Radial magnetic bearings hold a pump's shaft in mid-air. Each needs a ring on the shaft for its magnets to pull.

- The shaft's seat is 25.95 mm in diameter, of alloy steel. The ring must stay tight on it from standstill to 35,000 rpm.
- Eight fixed poles surround it, in a bore of 34.8 mm. Each is 7 mm wide and 18 mm long. The working gap is 0.4 mm.
- The poles carry up to 0.69 T. Around the bore they run N, N, S, S, N, N, S, S.
- The shaft can shift 0.2 mm lengthways. The pull should not change with it.
- Up to 22 mm of shaft is free, centred on the poles.
- The rotor floats in thin nitrogen and loses heat mainly by radiation, so losses in the ring must be low.
- Each pump has two; that makes 1,000 a year.

As the ring turns past the poles its flux goes through two full cycles a turn, or 1,167 Hz at 35,000 rpm. In solid steel the eddy currents would heat a rotor that can hardly cool. The ring is therefore a stack of thin electrical-steel sheets, laser-cut and bonded.

The outside is 34 mm, for the 0.4 mm gap. The length is 20 mm, 1 mm more than the poles at each end, so a shift of 0.2 mm uncovers nothing.

The wall is 4.04 mm. One pole brings 0.69 T × 126 mm² = 87 µWb, and the ring's section of 4.04 × 20 = 81 mm² carries that at about 1.1 T, below saturation.

The bore is 25.92 mm, 0.03 mm tight. Laser cutting can err by as much, so the sheets are cut 0.2 mm small in the bore, and the bonded stack is ground to 25.92 ± 0.005 mm. The fit puts a hoop stress of 200,000 × 0.03 / 25.92 × (1 + (25.92 / 34)²) / 2 = 183 MPa on the bore. At the rim's 62 m/s the spin adds about 7,650 × 62² = 29 MPa, which opens the bore by only some 0.004 mm. That eases the fit to 0.026 mm and its stress to 183 × 0.026 / 0.03 = 159 MPa. Together that is 188 MPa at full speed, well below the sheet's yield point of about 370 MPa. Every sheet is a closed ring and holds itself.

CAD program (OpenSCAD, mm):

```openscad
// Magnet target.

$fn = 192;

TARGET_R = 17;
TARGET_L = 20;
SHAFT_R = 12.96;

eps = 0.01;

difference() {
    cylinder(r = TARGET_R, h = TARGET_L);
    translate([0, 0, -eps])
        cylinder(r = SHAFT_R, h = TARGET_L + 2 * eps);
}
```
